- Job: one of the uprights that join the base plate and the top flange of a wafer robot's column, at its front.
- Datum: middle of the foot; x across, y outwards, z up, in mm.
- Base plate at z 0 and flange at z 358. Each has four 4.5 mm holes on y 0, at x -16.5, -5.5, 5.5 and 16.5.
- Room: the front cover's inner face is at y 4.5. A motor stands at y -6.5, over part of the width. Its bracket, from z 0 to 28, reaches y -5.5 over most of the width. Slots let bracket and motor slide 1.5 mm either way along y; moving toward the post tightens a belt 234 mm long.
- Load: the robot hangs by the flange. Take 206 N of pull, as if this post carried all 21 kg.
- It also helps to carry the earth connection from plate to flange.
- Clean, dry air indoors.
- 200 a year.

The load is tiny: 206 N over 45 x 9 mm is 0.5 MPa. The screws and the ends set the shape.

The post is a plain bar of 6061, milled to 358 mm. Its two end faces hold the flange parallel to the base, so they are milled square. They stay bare when the rest is anodised, because the oxide would block the earth path.

Each end has four M4 threads, 12 mm deep, three diameters in aluminium. A thickness of 9 mm leaves 2.5 mm of wall on either side of a thread, and 2 mm of air to the motor, but only 1 mm to its bracket. The bracket would thus meet the post before its slots end. That 1 mm still takes up 1.8 mm of belt, well over the stretch and length tolerance of a 234 mm belt, so the thickness can stay. A width of 45 mm puts the outer threads 6 mm from the edges.

CAD program (CadQuery, mm):

```python
"""Front post."""

import cadquery as cq

BASE_T = 12
FLANGE_T = 10
TOP_Z = 380
ROOF_Z = TOP_Z - FLANGE_T
UPRIGHT_H = ROOF_Z - BASE_T
POST_T = 9
FRONT_POST_W = 45
FRONT_POST_HOLES = [(11 * (k - 1.5), 0) for k in range(4)]
THREAD = {2.5: 0.45, 3: 0.5, 4: 0.7, 5: 0.8, 6: 1, 8: 1.25}


def tapped(body, face, points, m, depth):
    """A blind thread, drilled three pitches deeper."""
    return (
        body.faces(face)
        .workplane(origin=(0, 0, 0))
        .pushPoints(points)
        .cboreHole(m - THREAD[m], m, depth, depth + 3 * THREAD[m])
    )


def end_threads(body, holes):
    for face in ("<Z", ">Z"):
        body = tapped(body, face, holes, 4, 12)
    return body


post = cq.Workplane("XY").box(FRONT_POST_W, POST_T, UPRIGHT_H, centered=(True, True, False))
post = end_threads(post, FRONT_POST_HOLES)

result = post
```
